The front edge of a lifting worker's platform needs a member that stiffens it, bears the tread floor and holds the top of a fabric bellows. Taking the middle of the front edge at the deck plate's underside as datum, the deck plate is 15 mm thick and ends 40 mm back, side members stand 490 mm to the left and right, and the tread floor lies 40 mm up; the bellows' frame hangs from below on M4 screws at 150 and 450 mm to each side, 12.5 mm back from the edge. A 200 kg load may stand right at the edge, indoors, and 30 platforms are built each year.

Forty millimetres both in height and depth call for a standard 40 × 40 × 4 square tube. Sawn to 980 mm in S235, it fits between the side members and is welded to them and to the deck plate.

Suppose the deck plate gave no help: 2 kN in the middle of 980 mm is 0.49 kN m, and a section modulus of 5.5 cm³, which allows for the tube's rounded corners, makes that 89 MPa. The real edge is stiffer, since the plate is welded along it.

Four M4 threads in the lower wall hold the bellows' frame. Nearly six turns in 4 mm are ample for a few kilograms of fabric, so no nuts are needed inside the tube. They lie 7.5 mm in front of the tube's middle, to match the frame. As they are tapped before welding, they also let hot air out of the otherwise closed tube.

CAD program (OpenSCAD, mm):

```openscad
// Front rim, about the tube's middle, which lies 20 mm behind the brief's datum and 20 mm above it; y points to the front, z up.

$fn = 96;
eps = 0.01;

TUBE = 40;  // square tube of posts, rails and edges
TUBE_WALL = 4;
TUBE_R = 4;
TRAY_X = 530;
TRAY_Y = 365;
TRAY_IN_X = TRAY_X - TUBE;
BELLOWS_SCREW_X = [-450, -150, 150, 450];
BELLOWS_SCREW_HOLE = 4;
STRIP_W = 25;
BELLOWS_SCREW_Y = TRAY_Y - STRIP_W / 2;

module box_section(w, h, wall, r) {
    difference() {
        offset(r = r) square([w - 2 * r, h - 2 * r], center = true);
        square([w - 2 * wall, h - 2 * wall], center = true);
    }
}

// Along x.
module level_tube(half) {
    rotate([90, 0, 90])
        linear_extrude(height = 2 * half, center = true)
            box_section(TUBE, TUBE, TUBE_WALL, TUBE_R);
}

difference() {
    level_tube(TRAY_IN_X);
    for (x = BELLOWS_SCREW_X)
        translate([x, BELLOWS_SCREW_Y - TRAY_Y + TUBE / 2, -TUBE / 2 - eps])
            cylinder(d = BELLOWS_SCREW_HOLE, h = TUBE_WALL + 2 * eps);
}
```
